A gripper's bar hangs below its bracket on four equal arms that form a parallelogram, so that it can rise and stay level. Design that arm.

- Two 12 mm steel pins, 100 mm apart, go through each arm. They turn in bushes in bracket and bar, so the arm must grip them without play and let go for service.
- The arms swing between 31° and 24° from level.
- Together they carry about 34 kg, and take 850 N sideways, along the pins, in a hard stop. As the work hangs under the bar, that force acts up to 120 mm below the lower pins.
- One of the four also holds an M12 sensor parallel to the pins, 71.5 mm from the lower pin, clamped by nuts. All four shall be the same part.
- Dry workshop air with some splashes.
- Four per gripper, 1,600 a year.

Gripping a pin without play, yet releasably, calls for a slit eye. Each end is cut open by a 1.6 mm slit, and an M6 screw 14.5 mm beyond the pin closes the reamed 12 mm hole. One half of the eye has the clearance hole and the other the thread, so no nut is needed.

The arm is milled from 6061-T6, 146 × 28 × 18 mm. In a hard stop each takes 850 / 4 = 213 N sideways. Even as a cantilever of 100 mm, with 15 × 18 mm of metal beside the slot, that is 21,300 / 810 = 26 MPa. As the force acts 120 mm below the lower pins, it also twists each arm, by about 850 × 120 / 4 = 25,500 N mm. The two webs beside the slot, each 7.5 × 18 mm and 20.5 mm apart, take that as 1,244 N each, in opposite directions. Over half the slot's length that bends them with 1,244 × 28 / 405 = 86 MPa. The sum is 112 MPa, under half of the 240 MPa at which 6061-T6 yields.

The slot in the middle is 56 × 13 mm. An M12 sensor centred in its rounded end sits 71.5 mm from the lower pin. As the slot is symmetrical, the arm fits in all four places either way round.

The model, in CadQuery:

```python
"""Link."""

import cadquery as cq

LINK_L = 100
LINK_W = 28
LINK_T = 18
LINK_END = 23
LINK_SLOT = (56, 13)
LINK_SLIT = 1.6
PINCH_AT = 14.5
PIN_D = 12
PINCH_M = 6
PINCH_CLEAR = 6.6  # ISO 273, medium
PINCH_SPOTS = [(-PINCH_AT, LINK_T / 2), (LINK_L + PINCH_AT, LINK_T / 2)]

link = (
    cq.Workplane("XY", origin=(LINK_L / 2, 0, 0))
    .rect(LINK_L + 2 * LINK_END, LINK_W)
    .extrude(LINK_T)
    .edges("|Z")
    .chamfer(4)
)

window = cq.Workplane("XY", origin=(LINK_L / 2, 0, 0)).slot2D(*LINK_SLOT).extrude(LINK_T)
slits = (
    cq.Workplane("XY")
    .pushPoints([(-LINK_END / 2, 0), (LINK_L + LINK_END / 2, 0)])
    .rect(LINK_END, LINK_SLIT)
    .extrude(LINK_T)
)
pins = cq.Workplane("XY").pushPoints([(0, 0), (LINK_L, 0)]).circle(PIN_D / 2).extrude(LINK_T)

# Clearance holes on the +y side of the slits, tapped holes on the -y side
clearance = cq.Workplane("XZ").pushPoints(PINCH_SPOTS).circle(PINCH_CLEAR / 2).extrude(-LINK_W / 2)
tapped = cq.Workplane("XZ").pushPoints(PINCH_SPOTS).circle(PINCH_M / 2).extrude(LINK_W / 2)

result = link.cut(window).cut(slits).cut(pins).cut(clearance).cut(tapped)
```
